Rear end frame of a servo motor, 20,000 a year. z runs rearwards from the housing's end, x to the cable outlet.
- Housing: 80 square with eight lobes, its corners scooped out for the motor's mounting bolts; bore 76.3 H7, 4 deep, IP65 with a 74 × 1 O-ring; M4 threads at (−22, 36) and every 90°.
- Bearing 12 × 32 × 10, z = −9 to 1, fixed both ways, from behind by a plate 47.8 across, 1.5 thick, with three M3 screws on a 39 circle (60°, 180°, 300°).
- Encoder base: seat z = 4.5, spigot 47.9 × 1.7, M3 at radius 29.5 (135°, 315°).
- Cover: rim at z = 5.2 on a sponge gasket; M3 at (22, 36) and every 90°; outlet 27 wide, to x = 50.
- Phase socket, 16 × 5, passes at (0, 31.5).
- Two 6.5 leads, y = ±5.5, z = 10; clamp plate with M3 at (29, ±12.5). One M3 earth screw.
- Winding resin ends at z = −4.3, bore 41.
- Loads: 160 N radial, 222 N rearwards.

So many seats and posts on one plate call for a casting: A380, die cast, then turned, drilled and tapped.

The encoder must run true to the bearing. The 32 mm seat and a 48 mm register behind it are therefore cut in one chucking, and the register pilots both the clamping plate and the encoder's base. The bearing goes in from the rear against a 28 mm lip and stands 0.15 mm proud, so the plate nips it.

The bearing boss is 39 mm across, which leaves 3.5 mm round the bearing, but 2 mm where the plate's three screw holes run out through its side, and lets it reach into the resin's bore with about 0.8 mm to spare. The plate is 2.5 mm thick, with ribs and bosses under the tapped holes.

Four pads, 1.2 mm high, stop the cover and set the gasket's squeeze; hollow dowels round its screws locate it. The socket's window is at least 0.5 mm clear along its sides and about 0.45 mm at the socket's rounded corners. A saddle and two posts leave 5.5 mm for the leads, which squeezes each by 1 mm.

The part in build123d (millimetres):

```python
"""Rear bracket. Its z = 0 is the housing's end; constants that end in _Z are measured from the motor's mounting face, 83 mm further forward."""

import math
from build123d import *

FRAME = 80
LOBE_R = 4
LOBE_X = 22  # a screw stands in the middle of each of the eight lobes
LOBE_Y = FRAME / 2 - LOBE_R
SCOOP_R = 7.5  # the corners are scooped out for the mounting bolts
CAST_DRAFT = 1.5
CORE_DRAFT = 3
CAST_FILLET = 1
LEAD_IN = 0.4
M3, M4, M5 = 3, 4, 5
TAP_DRILL = {M3: 2.5, M4: 3.3, M5: 4.2}
CLEAR = {M3: 3.4, M4: 4.5}
DRILL_POINT = 140
RIB_T = 2.5
M3_BOSS_D, M3_THREAD, M3_DRILLED = 7, 7.5, 9
HOUSING_Z, HOUSING_L = 10, 73
REAR_REGISTER = 76.3
SPIGOT_L, SPIGOT_WALL, SPIGOT_PLAY = 3.5, 2.2, 0.03
O_GROOVE_W = 1.3
O_GROOVE_DEPTH = 0.76
O_GROOVE_AT = 1
REAR_BEARING, REAR_BEARING_Z = (12, 32, 10, 18.4), 74  # 6201, fixed
RETAINER_CIRCLE = 39
RETAINER_THREAD, RETAINER_DRILLED = 5.6, 6.6
RETAINER_NIP = 0.15  # the outer ring stands proud of its seat by this
RETAINER_Z = REAR_BEARING_Z + REAR_BEARING[2]
PHASE_R = 31.5
PHASE_ANGLE = 90
PHASE_W = 16
PHASE_T = 5
BRACKET_Z, BRACKET_T = HOUSING_Z + HOUSING_L, 4
DECK_Z = BRACKET_Z + BRACKET_T
PLATE_T, REAR_BOSS_D, REAR_BOSS_Z, LIP_D, RETAINER_BOSS_Z = 2.5, 39, 72.5, 28, 79.3
REGISTER_D, BASE_Z, BASE_PAD_D = 48, 87.5, 8  # one bore pilots the retainer and the encoder's base, which seats on its rim
PAD_R = 3  # the cover stops on four pads as high as the squeezed gasket
DOWEL_D, DOWEL_H = 5.4, 2.7  # hollow dowels that locate the cover
TONGUE_W, OUTLET_X = 27, 50
WINDOW_PLAY, WINDOW_R = 0.5, 1.3  # round the phase socket
EARTH_AT, EARTH_BOSS_H, INNER_BOSS_H = (18, 24), 3, 3.5
LEAD_D = 6.5
LEAD_Z = 93
LEAD_SQUEEZE = 0.5
CLAMP_X = 29
CLAMP_Y = 12.5
CLAMP_BOSS_D = 6.5
CLAMP_Z = LEAD_Z + LEAD_D / 2 - LEAD_SQUEEZE
GASKET_GAP = 1.2
COVER_INSET = 0.1
WALL = 2
BASE_D = 51.6
EAR_R = 29.5
EAR_ANGLE = 135
POST_ANGLE = 60
BODY_SCREWS = [(-LOBE_X, LOBE_Y), (-LOBE_Y, -LOBE_X), (LOBE_X, -LOBE_Y), (LOBE_Y, LOBE_X)]
COVER_SCREWS = [(-x, y) for x, y in BODY_SCREWS]
CLAMP_SCREWS = [(CLAMP_X, CLAMP_Y), (CLAMP_X, -CLAMP_Y)]
UP = (Align.CENTER, Align.CENTER, Align.MIN)
DOWN = (Align.CENTER, Align.CENTER, Align.MAX)


def tan(degrees):
    return math.tan(math.radians(degrees))


def polar(radius, degrees):
    return radius * math.cos(math.radians(degrees)), radius * math.sin(math.radians(degrees))


RETAINER_SCREWS = [polar(RETAINER_CIRCLE / 2, POST_ANGLE + 120 * k) for k in range(3)]
BASE_SCREWS = [polar(EAR_R, EAR_ANGLE + 180 * k) for k in range(2)]
PHASE_AT = polar(PHASE_R, PHASE_ANGLE)


def body_outline(z=0, inset=0):
    """The square with scooped corners and eight lobes."""
    with BuildSketch(Plane.XY.offset(z)) as outline:
        across, flat = FRAME - 2 * inset, 2 * (LOBE_X + LOBE_R - inset)
        Rectangle(across, flat)
        Rectangle(flat, across)
        corners = outline.vertices().group_by(lambda v: round(math.hypot(v.X, v.Y), 2))
        fillet(corners[0], SCOOP_R + inset)
        fillet(outline.vertices().group_by(lambda v: round(math.hypot(v.X, v.Y), 2))[-1], LOBE_R - inset)
    return outline.sketch


def drafted(outline, height, angle):
    """The outline drawn up along z, its sides leaning in by the angle."""
    with BuildPart() as prism:
        extrude(outline, amount=height)
        draft(prism.faces().filter_by(Plane.XY, reverse=True), Plane.XY.offset(outline.center().Z), angle)
    return prism.part


def floor_edges(casting, z):
    """Where walls, ribs and bosses meet the floors at that height."""
    return casting.faces().filter_by(Plane.XY).filter_by_position(Axis.Z, z - 0.01, z + 0.01).edges()


def lobe_corners(screws, radius, z=0):
    """A corner of that radius round each screw, open to both outsides of its lobe."""
    with BuildSketch(Plane.XY.offset(z)) as corners:
        reach = 2 * LOBE_R
        with Locations([(x + math.copysign(reach, x), y + math.copysign(reach, y)) for x, y in screws]):
            RectangleRounded(2 * (reach + radius), 2 * (reach + radius), radius)
    return corners.sketch


def half_section(points):
    """A section of (radius, z) points to revolve about z."""
    with BuildSketch(Plane.XZ) as section:
        Polygon(*points, align=None)
    return section.sketch


def spigot_section(bore, z, way):
    """A spigot for that bore, with its O-ring groove and lead-in; it stands on z and points the given way."""
    r, root = (bore - SPIGOT_PLAY) / 2, bore / 2 - O_GROOVE_DEPTH
    inner, end = bore / 2 - SPIGOT_WALL, O_GROOVE_AT + O_GROOVE_W
    steps = [(inner - SPIGOT_L * tan(CORE_DRAFT), 0), (r, 0), (r, O_GROOVE_AT), (root, O_GROOVE_AT), (root, end), (r, end),
             (r, SPIGOT_L - LEAD_IN), (r - LEAD_IN, SPIGOT_L), (inner, SPIGOT_L)]
    return half_section([(x, z + way * h) for x, h in steps])


def tapped_hole(d, thread, drilled):
    """A blind tapped hole from z = 0 downward, with the drill's point."""
    core = TAP_DRILL[d] / 2
    with BuildPart() as hole:
        revolve(half_section([(0, 0), (d / 2, 0), (d / 2, -thread), (core, -thread), (core, -drilled), (0, -drilled - core / tan(DRILL_POINT / 2))]), Axis.Z)
    return hole.part


def deck_outline(z=0, inset=0):
    """The body's outline with the tongue under the cable outlet."""
    outline = body_outline(0, inset)
    with BuildSketch(Plane.XY.offset(z)) as deck:
        add(outline)
        with Locations((FRAME / 2, 0)):
            RectangleRounded(2 * (OUTLET_X - FRAME / 2 - inset), TONGUE_W - 2 * inset, WALL)
    return deck.sketch


def phase_window(z=0):
    with BuildSketch(Plane.XY.offset(z)) as window:
        with Locations(PHASE_AT):
            RectangleRounded(PHASE_W + 2 * WINDOW_PLAY, PHASE_T + 2 * WINDOW_PLAY, WINDOW_R)
    return window.sketch


under, boss_z, lip_z = BRACKET_T - PLATE_T, REAR_BOSS_Z - BRACKET_Z, REAR_BEARING_Z - BRACKET_Z
floor, rim_z, hub_z = RETAINER_Z - RETAINER_NIP - BRACKET_Z, BASE_Z - BRACKET_Z, under - INNER_BOSS_H
ring_r, hub_r = REAR_REGISTER / 2 - SPIGOT_WALL - SPIGOT_L * tan(CORE_DRAFT), REGISTER_D / 2 + PLATE_T
seat, register, clamp_h = REAR_BEARING[1] / 2, REGISTER_D / 2, CLAMP_Z - DECK_Z
pads = body_outline(BRACKET_T, 2 * COVER_INSET) & lobe_corners(COVER_SCREWS, PAD_R, BRACKET_T)
with BuildPart() as bracket:
    add(drafted(deck_outline(), BRACKET_T, CAST_DRAFT))
    revolve(spigot_section(REAR_REGISTER, 0, -1), Axis.Z)
    # inside: hub, bearing boss, ribs and bosses under the tapped holes
    Cone(ring_r, ring_r - under * tan(CORE_DRAFT), under, align=UP, mode=Mode.SUBTRACT)
    with Locations((0, 0, under)):
        Cone(hub_r, hub_r + INNER_BOSS_H * tan(CORE_DRAFT), INNER_BOSS_H, align=DOWN)
        Cone(REAR_BOSS_D / 2, REAR_BOSS_D / 2 + (under - boss_z) * tan(CAST_DRAFT), under - boss_z, align=DOWN)
    with BuildSketch(Plane.XY.offset(under)):
        with PolarLocations((hub_r + ring_r) / 2, 3, -90):
            Rectangle(ring_r - hub_r + 2, RIB_T)
    extrude(amount=-INNER_BOSS_H, taper=CORE_DRAFT)
    with Locations([(x, y, under) for x, y in BASE_SCREWS + [EARTH_AT]]):
        Cone(M3_BOSS_D / 2, M3_BOSS_D / 2 + INNER_BOSS_H * tan(CORE_DRAFT), INNER_BOSS_H, align=DOWN)
    fillet(floor_edges(bracket.part, under), CAST_FILLET / 2)
    drop = hub_z + BRACKET_Z - RETAINER_BOSS_Z
    with Locations([(x, y, hub_z) for x, y in RETAINER_SCREWS]):
        Cone(M3_BOSS_D / 2, M3_BOSS_D / 2 + drop * tan(CORE_DRAFT), drop, align=DOWN)
    extrude(phase_window(), amount=BRACKET_T, taper=-CORE_DRAFT, mode=Mode.SUBTRACT)
    extrude(pads, amount=GASKET_GAP)
    # outside: seat of the encoder's base, dowels for the cover, earth boss, saddle and posts of the lead clamp
    with BuildSketch(Plane.XY.offset(BRACKET_T)):
        Circle(BASE_D / 2)
        SlotCenterToCenter(2 * EAR_R, BASE_PAD_D, rotation=EAR_ANGLE)
    extrude(amount=rim_z - BRACKET_T)
    with BuildSketch(Plane.XY.offset(BRACKET_T)):
        with Locations(COVER_SCREWS):
            Circle(DOWEL_D / 2)
    extrude(amount=DOWEL_H, taper=CORE_DRAFT)
    with BuildSketch(Plane.XY.offset(BRACKET_T)):
        with Locations(EARTH_AT):
            Circle(M3_BOSS_D / 2)
    extrude(amount=EARTH_BOSS_H, taper=CORE_DRAFT)
    with Locations([(x, y, BRACKET_T) for x, y in CLAMP_SCREWS]):
        Cone(CLAMP_BOSS_D / 2 + clamp_h * tan(CORE_DRAFT), CLAMP_BOSS_D / 2, clamp_h, align=UP)
    with BuildSketch(Plane.XY.offset(BRACKET_T)):
        with Locations((CLAMP_X, 0)):
            Rectangle(RIB_T + 1, 2 * CLAMP_Y)
    extrude(amount=LEAD_Z - LEAD_D / 2 + LEAD_SQUEEZE - DECK_Z, taper=CORE_DRAFT)
    # the bearing goes in from the rear, against a lip; the register lies in line with its seat
    revolve(half_section([(0, boss_z), (LIP_D / 2, boss_z), (LIP_D / 2, lip_z), (seat, lip_z), (seat, floor - LEAD_IN), (seat + LEAD_IN, floor),
                          (register, floor), (register, rim_z - LEAD_IN), (register + LEAD_IN, rim_z), (0, rim_z)]), Axis.Z, mode=Mode.SUBTRACT)
    with Locations(BODY_SCREWS):
        Hole(CLEAR[M4] / 2)
    with Locations(COVER_SCREWS + BASE_SCREWS + [EARTH_AT]):
        Hole(M3 / 2)
    short, hole = tapped_hole(M3, RETAINER_THREAD, RETAINER_DRILLED), tapped_hole(M3, M3_THREAD, M3_DRILLED)
    with Locations([(x, y, floor) for x, y in RETAINER_SCREWS]):
        add(short, mode=Mode.SUBTRACT)
    with Locations([(x, y, BRACKET_T + clamp_h) for x, y in CLAMP_SCREWS]):
        add(hole, mode=Mode.SUBTRACT)

result = bracket.part
```
